- Keeps a drone's folded arm from swinging about on the road. The arm must push in and pull out by hand, with no tool or loose piece.
- Datum: axis of the parked 22 mm arm tube, midway between two plates with inner faces at +15 and -15 mm.
- The clip sits 61 mm from the arm's hinge. The motor, where the hand pulls, is 410 mm from it.
- The tube enters sideways. On the far side two tapped sleeves, 6 mm across, stand 20.5 and 27.5 mm from the axis.
- The arm's weight presses down with about 30 N, and 90 N on rough tracks.
- Dust and chemical residue.
- 2,000 a year.

Weight and latching are separate jobs, so each jaw does one. The lower jaw lies on the bottom plate and carries the arm in compression. The upper one is a free leaf, 2.6 mm thick, with a 1.1 mm barb near its tip.

The tube has to lift the barb about 1 mm. At 18.5 mm from the leaf's root that strains it 1.5 x 2.6 x 1 / 18.5² = 1.1 %. Glass-filled nylon should take this, but it needs a cycling test. The leaf has 1.3 mm of room under the top plate, which also keeps it from being overbent. I expect it to let go at about 8 N at the motor, also to be tested.

The 22 mm width gives the leaf its stiffness. The leaf's root has 1 mm fillets. The profile runs straight across, so a two-part mould makes it, and the sleeve holes are drilled afterwards.

The model, in CadQuery:

```python
"""Parking clip."""

import math
import cadquery as cq

HUB_GAP = 30
CLIP_SEAT = 11.1
CLIP_TAIL = 6
CLIP_HOLE = 6.1
CLIP_WALL = 3.5
PARK_W = 22
PARK_JAW = 8
PARK_BOLTS = (20.5, 27.5)
LATCH_ROOT, LATCH_T, LATCH_BARB, LATCH_AT = 13.5, 2.6, 1.1, 5
DRAFT = 0.6


def polar(r, angle):
    return r * math.cos(math.radians(angle)), r * math.sin(math.radians(angle))


def rounded(points, radius):
    return cq.Sketch().polygon([*points, points[0]]).vertices().fillet(radius)


def parking_clip_blank():
    """The tube enters from -y: the stiff lower jaw bears the arm's weight, the upper one springs and latches."""
    top, seat, back = HUB_GAP / 2, CLIP_SEAT, PARK_BOLTS[1] + CLIP_TAIL
    near, far, inside, leaf, crest, heel = seat + CLIP_WALL, PARK_BOLTS[1] + CLIP_WALL, top - CLIP_WALL, seat + LATCH_T, seat - LATCH_BARB, polar(seat, 45)

    # where the latch's lead-in crosses the underside of the leaf
    lead_in = -PARK_JAW + (PARK_JAW - LATCH_AT - 0.4) * 0.6 / (0.6 + LATCH_BARB)

    body = (
        cq.Workplane("YZ")
        .moveTo(0, -seat)
        .lineTo(4 - PARK_JAW, -seat)
        .lineTo(-PARK_JAW, -seat - 1.6)
        .lineTo(-PARK_JAW, -top)
        .lineTo(back - 2, -top)
        .tangentArcPoint((back, 2 - top), relative=False)
        .lineTo(back, top - 2)
        .tangentArcPoint((back - 2, top), relative=False)
        .lineTo(LATCH_ROOT, top)
        .lineTo(LATCH_ROOT, leaf + 1)
        .tangentArcPoint((LATCH_ROOT - 1, leaf), relative=False)
        .lineTo(-PARK_JAW, leaf)
        .lineTo(-PARK_JAW, seat + 0.6)
        .lineTo(lead_in, seat)
        .lineTo(LATCH_ROOT - 1, seat)
        .tangentArcPoint((LATCH_ROOT, seat - 1), relative=False)
        .lineTo(LATCH_ROOT, heel[1] + 1)
        .tangentArcPoint((LATCH_ROOT - 1, heel[1]), relative=False)
        .lineTo(*heel)
        .threePointArc((seat, 0), (0, -seat))
        .close()
        .extrude(PARK_W / 2, taper=DRAFT)
    )

    # latch barb, rooted inside the leaf
    barb = (
        cq.Workplane("YZ")
        .polyline([
            (-PARK_JAW, seat + 0.6),
            (-LATCH_AT - 0.4, crest),
            (0.4 - LATCH_AT, crest),
            (4.8 - LATCH_AT, seat + LATCH_BARB),
        ])
        .close()
        .extrude(PARK_W / 2, taper=DRAFT)
    )

    window = (
        cq.Workplane("YZ")
        .placeSketch(rounded(((8, -inside), (far, -inside), (far, inside), (LATCH_ROOT + CLIP_WALL, inside), (LATCH_ROOT + CLIP_WALL, 5), (near, 3), (near, -2)), 1.5))
        .extrude(PARK_W / 2, taper=-DRAFT)
    )

    return body.union(barb).cut(window).mirror("YZ", union=True)


bolts = (
    cq.Workplane("XY")
    .pushPoints([(0, y) for y in PARK_BOLTS])
    .circle(CLIP_HOLE / 2)
    .extrude(HUB_GAP, both=True)
)

result = parking_clip_blank().cut(bolts)
```
